At each end of a linear module, two of these soften the knock when a carriage of 18.5 kg runs to its stop at a homing speed of 0.2 m/s. Each sits in a blind hole, 5 mm in diameter and 6.5 mm deep, in a flat aluminium face; the hole's centre is 5 mm from the nearest edge of that face. The carriage meets it with a flat end. It may stand out 10 mm at most. It must stay in through years of rental handling indoors, yet be replaceable by hand. With eight on each pair of modules, 1,200 are needed a year.

Two bumpers share ½ × 18.5 × 0.2² = 0.37 J, so each takes 0.19 J. If it gives 1 mm, the mean force is about 190 N, which suits a small block of TPU. At 1,200 a year a simple mould pays.

The head is 9 mm across, inside the 5 mm to the edge, and 6 mm long, with a 1.5 mm radius round its striking face. The stem is 5.4 mm in a 5 mm hole, and a barb of 5.8 mm grips harder, so it needs neither glue nor a screw and can still be pulled out. The barb tapers toward the tip, and the tip is chamfered, so it pushes in by hand. The stem is 5.5 mm long in a hole of 6.5 mm, but TPU keeps its volume: squeezed to 5 mm across, a fully round stem grows to about 6.2 mm and leaves 0.3 mm at the bottom. It also shuts the air in. Pressed into that gap, to some 17 times its first pressure, the air pushes back with about 30 N, which makes the bumper harder to seat and can work it outward as its grip relaxes. So a groove 2 mm wide and 1 mm deep runs along the whole stem, through the barb too, and lets the air out until the head meets the face. Rubber pressed from all round closes a slot by roughly 8 × its depth × the squeeze. At the barb, where the groove is 1.2 mm deep, that is 8 × 1.2 × 14% = 1.3 mm, which would shut a groove 1 mm wide but leaves this one 0.7 mm. The groove costs about a ninth of the barb's rim, and with it the stem grows only to about 6 mm. Head and stem each have 1° of draft away from the shoulder, where the mould parts. The groove has none, but it is only 5.5 mm long, and soft TPU still slides off the small rib that forms it. The barb's back stands 0.24 mm proud of the stem behind it, which is an undercut, but TPU is soft enough to be pulled out past it: that squeezes the barb by 8%, against 14% in its hole.

The part in CadQuery (millimetres):

```python
"""Bumper."""

import math
import cadquery as cq

EDGE = 0.5  # chamfer on the stem's tip
BUMPER_D = 9
BUMPER_L = 6
BUMPER_R = 1.5
STEM_D = 5.4
STEM_L = 5.5
STEM_HOLE_D = 5
BARB_D, BARB_L, BARB_AT = 5.8, 2, 2.5
VENT_W, VENT_DEPTH = 2, 1  # wide enough to stay open where the barb is squeezed
DRAFT = math.tan(math.radians(1))

bumper = (
    cq.Workplane(obj=cq.Solid.makeCone(BUMPER_D / 2, BUMPER_D / 2 - BUMPER_L * DRAFT, BUMPER_L))
    .faces(">Z")
    .edges()
    .fillet(BUMPER_R)
)
stem = (
    cq.Workplane(obj=cq.Solid.makeCone(STEM_D / 2 - STEM_L * DRAFT, STEM_D / 2, STEM_L))
    .faces("<Z")
    .edges()
    .chamfer(EDGE)
    .translate((0, 0, -STEM_L))
)
barb = cq.Workplane(obj=cq.Solid.makeCone(STEM_HOLE_D / 2, BARB_D / 2, BARB_L)).translate(
    (0, 0, -BARB_AT - BARB_L)
)
# groove that lets the air out of the blind hole
vent = cq.Workplane("XY", origin=(0, STEM_D / 2 - VENT_DEPTH, -STEM_L)).box(
    VENT_W, BARB_D, STEM_L, centered=(True, False, False)
)

result = bumper.union(stem).union(barb).cut(vent)
```
